Please design the impeller of an engine coolant pump that works in a chamber cast in the engine block. Heights run from the block's mounting face into the chamber.

It enters through an 85 mm bore. The fixed pump body reaches 4 mm; keep 0.5 mm off it. The seal's turning ring, 27 mm across, ends at 5 mm. The chamber's far wall is a 45° cone, 30.2 mm high at 30 mm radius, ending at a 48 mm axial inlet; run 0.3 to 1.2 mm from it.

A stainless insert carries the impeller on its 12 mm shaft. Its collar, knurled to drive the impeller, is 22 mm across from 8 to 15.5 mm; its nose, 16.5 mm across, ends at 20. Its mouths are 13.5 mm wide. A 16 mm punch presses on the nose.

Speed is 4,500 rpm, clockwise seen from the inlet, with 10 N m peaks. We want 180 l/min at 14 m, in glycol coolant from -40 to 130 °C. Make 60,000 a year.

At 82.5 mm across, the impeller passes the bore with 1.25 mm all round. Its tips run at 19.4 m/s, which should give about 16 m of head, to be tested in the block.

The chamber's cone serves as the front shroud, so the impeller is open and can be moulded in one piece without undercuts. PPS with 40% glass bears the hot coolant. It is moulded round the insert through a central gate, which a 13.5 mm hole then removes.

The disc is 3.2 mm thick and its back stands at 5 mm, 1 mm off the pump body. The back is hollow and follows the front cone, which keeps the wall even. Plastic closes over both faces of the insert's collar, 2 mm thick behind it, and fills the collar's knurl, which takes the torque and is drawn plain.

Seven straight vanes sweep 30° backward for the given rotation. They are 3.2 mm thick at the root, with 1.25° of draft a side. Their edges run 0.7 to 0.9 mm off the wall; only the rounded crests miss the limit, at the inlet.

The part in CadQuery (millimetres):

```python
"""Impeller."""

import cadquery as cq
from math import cos, radians, sin, tan

IMPELLER_D, DISC_BACK, DISC_T, MOULD_DRAFT = 82.5, 5, 3.2, 1.25
CONE_D, CONE_ANGLE, CONE_BLEND_R = 61, 27, 20
BOSS_D, BOSS_FOOT_D, BOSS_TOP, BOSS_EDGE_R = 22, 23, 20, 0.4
BACK_BOSS_D, BACK_BOSS_END, BACK_BOSS_DRAFT, BACK_BOSS_R = 29, 6, 2, 1.2  # it wraps the insert's collar, and is filled all round from its end
VANES, VANE_T, VANE_L, ROOT_R, VANE_EDGE_R = 7, 3.2, 39, 0.8, 0.4
VANE_SWEEP, NOSE_LEAN = 30, 26  # backward from the radius at the tip, and from the axis
TIP_TOP, TIP_R, EDGE_ANGLE, CREST_D, CREST_R = 18, 1, 45, 47.5, 4
EJECTOR_D, EJECTOR_PCD, EJECTOR_ANGLE, MARK_DEPTH = 5.5, 72, 7.5, 0.2
BOSS_MARKS, BOSS_MARK_D, BOSS_MARK_PCD, BOSS_MARK_ANGLE = 4, 2, 19, 18
DISC_TOP = DISC_BACK + DISC_T
CONE_TOP = DISC_TOP + (CONE_D - BOSS_FOOT_D) / 2 * tan(radians(CONE_ANGLE))
CREST = TIP_TOP + (IMPELLER_D - CREST_D) / 2 * tan(radians(EDGE_ANGLE))
INSERT_D, INSERT_MOUTH_D = 16.5, 13.5
INSERT_BACK = 8
COLLAR_D, COLLAR_TO, COLLAR_CHAMFER, COLLAR_ROOT_R = 22, 15.5, 0.8, 0.4


def slope(angle):
    return tan(radians(angle))


def polar(r, angle):
    return r * cos(radians(angle)), r * sin(radians(angle))


def section(*corners):
    """A half section on the XZ plane through corners (r, z) or (r, z, fillet radius)."""
    points = [c[:2] for c in corners]
    outline = cq.Sketch().polygon(points + points[:1])
    for r, z, radius in (c for c in corners if len(c) == 3):
        outline = outline.reset().vertices(cq.NearestToPointSelector((r, z, 0))).fillet(radius)
    return cq.Workplane("XZ").placeSketch(outline.reset())


def meeting_edges(body, *parts):
    """The edges of body along which the surfaces of the parts meet."""
    skins = [cq.Compound.makeCompound(part.shells().vals()) for part in parts]

    def on_all(edge):
        middle = cq.Vertex.makeVertex(*edge.positionAt(0.5).toTuple())
        return all(middle.distance(skin) < 1e-3 for skin in skins)

    return body.edges().filter(on_all)


def insert_outside():
    """Corners of the insert's outside, from its back to its front."""
    r, collar = INSERT_D / 2, COLLAR_D / 2
    return [(collar - COLLAR_CHAMFER, INSERT_BACK), (collar, INSERT_BACK + COLLAR_CHAMFER), (collar, COLLAR_TO - COLLAR_CHAMFER),
            (collar - COLLAR_CHAMFER, COLLAR_TO), (r, COLLAR_TO, COLLAR_ROOT_R), (r, BOSS_TOP)]


def vane():
    """A straight, drafted vane with a round, leaning nose, before it is trimmed. Its tip lies on +x."""
    low, high = -DISC_T / 2, CREST - DISC_TOP
    low_length, high_length = (VANE_L - height * slope(NOSE_LEAN) for height in (low, high))
    root = cq.Plane(origin=(IMPELLER_D / 2, 0, DISC_TOP), xDir=(*polar(1, 180 + VANE_SWEEP), 0), normal=(0, 0, 1))
    return (
        cq.Workplane(root)
        .workplane(offset=low)
        .moveTo(low_length / 2 - VANE_T, 0)
        .slot2D(low_length + 2 * VANE_T, VANE_T - 2 * low * slope(MOULD_DRAFT))
        .workplane(offset=high - low)
        .moveTo(high_length / 2 - VANE_T, 0)
        .slot2D(high_length + 2 * VANE_T, VANE_T - 2 * high * slope(MOULD_DRAFT))
        .loft(ruled=True)
    )


def impeller_back():
    """Corners of the hollow back, from the axis outward: it follows the cone, so that the wall stays even."""
    r = BACK_BOSS_D / 2
    root = DISC_TOP + (CONE_D / 2 - r) * slope(CONE_ANGLE) - DISC_T / cos(radians(CONE_ANGLE))
    return [(0, BACK_BOSS_END), (r - (root - BACK_BOSS_END) * slope(BACK_BOSS_DRAFT), BACK_BOSS_END, BACK_BOSS_R), (r, root, BACK_BOSS_R),
            (CONE_D / 2 - DISC_T * slope(CONE_ANGLE / 2), DISC_BACK, CONE_BLEND_R + DISC_T)]


def impeller_body():
    """The moulding's outside, with a solid hub."""
    r = IMPELLER_D / 2
    # the disc is drawn oversize, and trimmed together with the vanes' tips
    hub = section((0, BOSS_TOP), (BOSS_D / 2, BOSS_TOP, BOSS_EDGE_R), (BOSS_FOOT_D / 2, CONE_TOP, ROOT_R), (CONE_D / 2, DISC_TOP, CONE_BLEND_R),
                  (CONE_D, DISC_TOP), (CONE_D, DISC_BACK), (0, DISC_BACK)).revolve()
    blade = vane().val()
    vanes = cq.Workplane("XY").polarArray(0, 0, 360, VANES).eachpoint(lambda loc: blade.moved(loc))
    impeller = meeting_edges(hub.union(vanes), hub, vanes).fillet(ROOT_R)
    # back, rim, and the vanes' edges, which follow the block's conical wall up to a rounded crest
    envelope = section(*impeller_back(), (r, DISC_BACK), (r - (TIP_TOP - DISC_BACK) * slope(MOULD_DRAFT), TIP_TOP, TIP_R), (CREST_D / 2, CREST, CREST_R),
                       (BOSS_FOOT_D / 2, BOSS_TOP + 1), (0, BOSS_TOP + 1)).revolve()
    impeller = (
        meeting_edges(impeller.intersect(envelope), impeller, envelope)
        .filter(lambda e: e.positionAt(0.5).z > DISC_TOP - VANE_EDGE_R)
        .fillet(VANE_EDGE_R)
    )
    # ejector marks
    disc_marks = (
        cq.Workplane("XY", origin=(0, 0, DISC_TOP - MARK_DEPTH))
        .polarArray(EJECTOR_PCD / 2, EJECTOR_ANGLE, 360, VANES)
        .circle(EJECTOR_D / 2)
        .extrude(2 * MARK_DEPTH)
    )
    boss_marks = (
        cq.Workplane("XY", origin=(0, 0, BOSS_TOP - MARK_DEPTH))
        .polarArray(BOSS_MARK_PCD / 2, BOSS_MARK_ANGLE, 360, BOSS_MARKS)
        .circle(BOSS_MARK_D / 2)
        .extrude(2 * MARK_DEPTH)
    )
    return impeller.cut(disc_marks).cut(boss_marks)


# room of the insert, with its knurl drawn plain, and the hole that takes out the gate
insert_room = section((0, INSERT_BACK), *insert_outside(), (0, BOSS_TOP)).revolve()
gate_hole = cq.Workplane("XY").circle(INSERT_MOUTH_D / 2).extrude(BOSS_TOP + 1)

result = impeller_body().cut(insert_room).cut(gate_hole)
```
